We need the foot for one side of a field weeding robot. Two uprights of 40 x 40 mm profile with 8 mm slots stand on it. Take the rear upright's centre as datum; the front one is 380 mm ahead, on the same line. Corner brackets with 40 mm legs hold each upright fore and aft. Their M8 screws sit 20 mm from the upright's faces. Drive parts hang out to 128 mm behind the datum, and the foot must reach past them. The whole robot weighs up to 28 kg. It may be set down on one tip of one foot, so allow 280 N there. On soft soil the pair must press with less than 15 kPa, because sinking shifts the laser's focus. It works outdoors in damp earth. We build 20 a year.

The uprights already have 8 mm slots, so the foot is a sawn length of the same 40 x 40 profile in aluminium 6063-T6. Slot nuts for the brackets slide to any position, and it needs no drilled holes.

It is 700 mm long: 380 mm between the uprights and 160 mm beyond each centre. That ends 32 mm past the drive parts. Equal overhangs let one piece serve either side, either way round.

With 280 N on a tip, the lever to the upright's face is 140 mm. The section modulus is about 4,400 mm³, so the stress is 280 x 140 / 4,400 = 9 MPa, far below yield.

Even if only 24 mm of the slotted sole's width bears, two feet press with 280 N / (2 x 700 x 24 mm²) = 8 kPa.

The model, in FreeCAD:

```python
"""Skid: the foot, drawn along z from its front end. The rear upright's centre, the datum, is at z = 540."""

import FreeCAD as App
import Part
from FreeCAD import Vector

PROFILE, PROFILE_R, PROFILE_CORE, PROFILE_WALL, SLOT_LIP = 40, 4, 6.8, 1.8, 4.3
SLOT_8 = [(4, 0), (4, SLOT_LIP), (6.2, SLOT_LIP), (6.2, PROFILE_WALL), (10.4, PROFILE_WALL), (10.4, 8.1), (6.25, 12.25)]  # half width, depth
CORNER_VOID, CORNER_VOID_R = 6, 2.2
FAR_LEG_Y = 0
NEAR_LEG_Y = -380
SKID_OVERHANG = 160
SKID_LENGTH = FAR_LEG_Y - NEAR_LEG_Y + 2 * SKID_OVERHANG
Z = Vector(0, 0, 1)


def both_sides(half):
    """An outline from its half at x >= 0."""
    return [*half, *[(-x, y) for x, y in reversed(half) if x]]


def rounded_bar(size, radius, length, x=0, y=0):
    """A square bar along z, centred on (x, y), with rounded corners."""
    box = Part.makeBox(size, size, length, Vector(x - size / 2, y - size / 2, 0))
    return box.makeFillet(radius, [e for e in box.Edges if e.BoundBox.ZLength > length / 2])


def bar(length):
    """A length of 40 x 40 profile along z."""
    outline = [Vector(x, y, 0) for x, y in both_sides([(w, PROFILE / 2 - d) for w, d in reversed(SLOT_8)])]
    slot = Part.Face(Part.makePolygon(outline + outline[:1])).extrude(Z * length)
    cuts = [slot.rotated(Vector(0, 0, 0), Z, a) for a in (0, 90, 180, 270)]
    cuts.append(Part.makeCylinder(PROFILE_CORE / 2, length))
    inset = 2 * PROFILE_WALL + CORNER_VOID
    c = (PROFILE - inset) / 2
    cuts += [rounded_bar(CORNER_VOID, CORNER_VOID_R, length, x, y) for x in (-c, c) for y in (-c, c)]
    return rounded_bar(PROFILE, PROFILE_R, length).cut(cuts)


result = bar(SKID_LENGTH)
Part.show(result)
```
